This is the shaft of a small camera-gimbal motor, 180 a year. Heights are from the motor's back face. Two 688 bearings, 8 mm bore, sit at 5.5 to 10.5 and 13.5 to 18.5 mm, with a 1 mm shim outside each. The rotor bell has a 9 mm bore from 19.5 to 24 mm, and nothing else holds it square. An arm with an 11 mm hole is screwed to the bell's outer face and must be centred. A ring magnet, 8 mm bore and 3 mm long, sits at the back end, against whatever retains the shaft, and is read from its side. Two 2 mm looms and a 3 mm one pass through the middle. The bell may pull outward with 22 N and bend the shaft with 1.4 N m at the nearer bearing. The back end must stay inside the motor.

The looms need a circle of about 5.5 mm, so the bore is 6 mm, which leaves a 1 mm wall under the bearings. There 1.4 N m over 34 mm³ gives 41 MPa, which 303 bears easily. It also turns cleanly, and is close to non-magnetic beside the magnet that is being read.

The bell's seat is 9.014 mm for a 9 mm bore: a press fit, which is to hold it square. It is a light one, because the seat is hollow. In the aluminium bell, 0.04 mm would press on it with about 140 MPa and squeeze the metal round its 6 mm bore to about 500 MPa, while 303 yields at about 240 MPa. So each seat is turned to 0.010 to 0.018 mm over the measured bore of its bell. That keeps the shaft under 230 MPa, and at 0.010 mm the seat still grips with 35 MPa, whose friction alone, at 0.15, resists a tilt of 1.5 N m. Journals and seat are turned in one chucking, so they run true to each other.

A head, 10.96 mm across and 1.5 mm high, lies on the bell's outer face and centres the arm. An outward pull goes through this head and a clip at the other end, not through the press fit. The clip's groove is 7 mm across and leaves 0.5 mm of wall, but 22 N over its 10 mm² is only 2 MPa.

The magnet slides on up to the clip. The bore's ends are chamfered 0.3 mm for the looms.

The part in FreeCAD (millimetres):

```python
"""Gimbal shaft."""

import FreeCAD as App
import Part
from FreeCAD import Vector

BEARINGS = {696: (6, 8.9, 15, 5), 688: (8, 10.6, 16, 5), 684: (4, 5.6, 9, 4)}  # bore, inner ring, outside, width
E_CLIPS = {5: (11, 0.7), 7: (14, 0.9)}  # groove: outside, thickness
SLIP = 0.04
SHAFT_PRESS = 0.014  # the shaft in its bell, which this fit alone holds square: 0.010 to 0.018 over the bell's measured bore
EDGE = 0.3
WASHER_T = 1
GM_L = 24
GM_RECESS = 5.5
GM_BOSS_H = 18.5
GM_CEILING = GM_BOSS_H + WASHER_T
GM_SHAFT_BORE, GM_SEAT_D, GM_HEAD_D, GM_HEAD_H, GM_GROOVE_D, GM_SHAFT_END = 6, 9, 11, 1.5, 7, 0.6


def half_section(points):
    """The face that a revolve turns, from (diameter, z) corners."""
    corners = [Vector(d / 2, 0, z) for d, z in points]
    return Part.Face(Part.makePolygon(corners + corners[:1]))


GM_BORE = BEARINGS[688][0]
GM_WASHER_Z = GM_RECESS - WASHER_T
GM_CLIP_Z = GM_WASHER_Z - E_CLIPS[GM_GROOVE_D][1]
GM_SHAFT = [(GM_SHAFT_BORE + 2 * EDGE, GM_SHAFT_END), (GM_BORE - 2 * EDGE, GM_SHAFT_END), (GM_BORE, GM_SHAFT_END + EDGE), (GM_BORE, GM_CLIP_Z - 0.05), (GM_GROOVE_D, GM_CLIP_Z - 0.05), (GM_GROOVE_D, GM_WASHER_Z),
            (GM_BORE, GM_WASHER_Z), (GM_BORE, GM_CEILING + 0.2), (GM_SEAT_D + SHAFT_PRESS, GM_CEILING + 1), (GM_SEAT_D + SHAFT_PRESS, GM_L), (GM_HEAD_D - SLIP, GM_L),
            (GM_HEAD_D - SLIP, GM_L + GM_HEAD_H - EDGE), (GM_HEAD_D - SLIP - 2 * EDGE, GM_L + GM_HEAD_H), (GM_SHAFT_BORE + 2 * EDGE, GM_L + GM_HEAD_H),
            (GM_SHAFT_BORE, GM_L + GM_HEAD_H - EDGE), (GM_SHAFT_BORE, GM_SHAFT_END + EDGE)]

shaft = half_section(GM_SHAFT).revolve(Vector(0, 0, 0), Vector(0, 0, 1), 360)

result = shaft
Part.show(result)
```
